On a 4 mm cross pin, a damper's end fitting 7.5 mm wide must sit midway between two steel walls whose inner faces are 26.5 mm apart. The pin is pressed through the fitting from the right, with the fitting held in a nest. This part fills the gap on the left, between wall and fitting, and sets the fitting's place.

The pin later turns a few degrees in the walls, and nothing may bind or rattle loudly. The part is visible, between black-painted walls. 30,000 a year, at the lowest cost.

The gap is (26.5 − 7.5) / 2 = 9.5 mm. A plain sleeve 9.3 mm long fills it with 0.2 mm of end play, so it locates the fitting without being clamped against the wall as the damper swings.

Black acetal slides on steel without grease and doesn't ring against it. The sleeve is simply cut to length from extruded tube, which needs no mould.

The bore of 4.2 mm goes loosely over the 4 mm pin. The outside is 6 mm, which leaves a wall of 0.9 mm and stays within the fitting's 7.5 mm width. The nest takes the force of pressing, so the sleeve needs no more section than that.

CAD program (FreeCAD, mm):

```python
"""Anchor sleeve."""

import FreeCAD as App
import Part
from FreeCAD import Vector

SHEET = 1.5
BASE_W = 29.5
SLEEVE_D, SLEEVE_BORE, SLEEVE_PLAY = 6, 4.2, 0.2
FITTING_D = 7.5


def spacer_length(channel):
    return (channel - FITTING_D) / 2 - SHEET - SLEEVE_PLAY


outer = SLEEVE_D
inner = SLEEVE_BORE
length = spacer_length(BASE_W)

result = Part.makeCylinder(outer / 2, length).cut(Part.makeCylinder(inner / 2, length))
Part.show(result)
```
